At 27,000 rpm this bladed rotor drives gas down a 116.2 mm bore, between 19 stator rows fitted as halves. Heights are from its lower edge:

- 14 rows, 1.1 mm high, from 1.8 mm at 3.6 mm pitch, bore 86 mm, blades at 17°
- 3 rows, 1.5 mm high, from 52.2 mm at 4.4 mm pitch, bore 68 mm, 22°
- 2 rows, 2.2 mm high, from 65.4 mm at 5.8 mm pitch, bore 40 mm, 35°

Stator blades start 4 mm outside these bores. Two steel cones at 30° to the axis clamp the rotor along an 8.4 mm stem: one is 24 mm across at 15.6 mm and narrows upward, the other 16 mm across at 83 mm and narrows downward. A 56 mm boss enters from below to 10.1 mm. The rotor may reach 100 °C. The spindle's inertia may total 9 × 10⁻⁴ kg m². Yearly need: 1,000.

Speed sets the material: 7075-T6 is light and yields near 500 MPa. The longest blades, from 24 to 57.5 mm radius, see ρω²(r₂² − r₁²)/2 = 31 MPa at the root.

Twenty rows run 0.7 mm from the stators, with blades leaning the opposite way at the same angles. The tips are 115 mm across, 0.6 mm clear of the bore. Blades are flat and 0.4 mm thick. With 60, 72 and 84 in a row, the passages at the root are 1.04, 0.84 and 0.63 mm. Cutters can only come in from the rim, 33.5, 19.5 and 10.5 mm deep, which is 32, 23 and 17 times those widths and beyond standard small cutters. The passages widen to 3.05, 1.48 and 0.86 mm at the tips, so the blades need long-reach tapered cutters with 1, 0.8 and 0.6 mm ends.

Disc and seats are turned together, then the blades are milled on five axes. The underside is open to 37 mm radius for the boss. Above that, a ring round the central hub is hollowed up to 44 mm, which saves ½π × 2,810 × 0.0274 × (0.037⁴ − 0.018⁴) = 2.1 × 10⁻⁴ kg m². The drum keeps at least 5.2 mm of wall. A 2.5 mm cross hole empties the bore of trapped gas.

The model, in CadQuery:

```python
"""Rotor."""

from itertools import accumulate
from math import radians, sin, tan
import cadquery as cq

CONE_H = 62
BODY_H = 43
SPIGOT_H = 5.5
ROWS = {"Lower": (1.1, 17, 47, 84), "Middle": (1.5, 22, 38, 72), "Upper": (2.2, 35, 24, 60)}
STAGES = ["Lower"] * 14 + ["Middle"] * 3 + ["Upper"] * 2  # a stator and the rotor row above it; one more row runs beneath
TIP_R, BLADE_T, BLADE_LAND, ROW_GAP = 57.5, 0.4, 0.2, 0.7  # tip speed 163 m/s
INNER_RIM = 4
DRUM_GAP = 0.8
NEST_H = 1.2
ROTOR_L, NOSE_R, BELL_R, ROTOR_BORE_R = 82.5, 10, 37, 4.75
ROTOR_BOSS_R, HOLLOW_H, HOLLOW_FILLET = 18, 44, 2  # the drum is hollow round its boss, to run up within two minutes
ROTOR_VENT_D = 2.5                          # empties the rotor's bore into a middle stage
BEARING_W = 8
SHAFT_Z = 24.5
SPAN = 78
CENTRING_ANGLE = 30
HUB_R = 12
HUB_NECK = 13
HUB_RIM = 2
HUB_PROUD = 1
WASHER_R = 8
WASHER_PROUD = 0.5
PILE_Z = CONE_H + BODY_H + SPIGOT_H + NEST_H
STAGE_Z = list(accumulate((2 * (ROWS[kind][0] + ROW_GAP) for kind in STAGES), initial=PILE_Z))
BEARING_Z = (SHAFT_Z - BEARING_W, SHAFT_Z + SPAN)
HUB_Z = BEARING_Z[1] + BEARING_W
ROTOR_Z = PILE_Z - ROW_GAP - ROWS["Lower"][0]
BELL_H = HUB_Z + HUB_NECK + HUB_RIM + HUB_PROUD - ROTOR_Z
CENTRING = tan(radians(CENTRING_ANGLE))


def turned(profile):
    return cq.Workplane("XZ").polyline(profile).close().revolve()


def blade_row(kind, z):
    """Flat radial blades; their upper edges lead as the rotor turns about +z."""
    height, angle, root_r, count = ROWS[kind]
    run, half = height / 2 / tan(radians(angle)), BLADE_T / 2 / sin(radians(angle))
    edge = run + half - BLADE_LAND / tan(radians(angle))  # blunts both edges
    blade = (
        cq.Workplane("YZ")
        .workplane(offset=root_r - 1)
        .polyline([
            (-edge, z), (half - run, z), (edge, z + height - BLADE_LAND),
            (edge, z + height), (run - half, z + height), (-edge, z + BLADE_LAND),
        ])
        .close()
        .extrude(TIP_R)
        .intersect(cq.Workplane("XY").circle(TIP_R).extrude(ROTOR_L))
        .solids()
        .val()
    )
    return [blade.moved(cq.Location((0, 0, 0), (0, 0, 1), 360 * i / count)) for i in range(count)]


def rotor_outline():
    """Half section of the drum, with the room that the rotor leaves for each stator."""
    outline, top = [(0, 0)], 0
    for kind, z in ROTOR_ROWS:
        height, _, root_r, _ = ROWS[kind]
        if z > 0:
            drum_r = root_r - INNER_RIM - DRUM_GAP
            outline += [(drum_r, top), (drum_r, z)]
        top = z + height
        outline += [(root_r, z), (root_r, top)]
    return [*outline, (2 * NOSE_R, top), (NOSE_R, ROTOR_L), (0, ROTOR_L)]


ROTOR_ROWS = [("Lower", 0), *[(kind, z - ROTOR_Z + ROWS[kind][0] + ROW_GAP) for kind, z in zip(STAGES, STAGE_Z)]]
ROTOR_VENT_Z = STAGE_Z[STAGES.index("Middle")] + ROWS["Middle"][0] / 2 - ROTOR_Z
HUB_SEAT = [(HUB_R - HUB_PROUD * CENTRING, BELL_H), (WASHER_R, BELL_H - HUB_PROUD + (HUB_R - WASHER_R) / CENTRING)]
WASHER_SEAT = [(WASHER_R - WASHER_PROUD * CENTRING, ROTOR_L), (ROTOR_BORE_R, ROTOR_L + WASHER_PROUD - (WASHER_R - ROTOR_BORE_R) / CENTRING)]

bore = turned([(0, 0), (BELL_R, 0), (BELL_R, BELL_H), *HUB_SEAT, (ROTOR_BORE_R, HUB_SEAT[1][1]), *WASHER_SEAT[::-1], (0, ROTOR_L)])
hollow = (
    cq.Workplane("XY")
    .circle(BELL_R)
    .circle(ROTOR_BOSS_R)
    .extrude(HOLLOW_H)
    .faces(">Z")
    .edges()
    .fillet(HOLLOW_FILLET)
)
vent = cq.Workplane("YZ", origin=(0, 0, ROTOR_VENT_Z)).circle(ROTOR_VENT_D / 2).extrude(TIP_R, both=True)
blades = cq.Workplane("XY").newObject([blade for kind, z in ROTOR_ROWS for blade in blade_row(kind, z)])

result = turned(rotor_outline()).cut(bore).cut(hollow).cut(vent).union(blades)
```
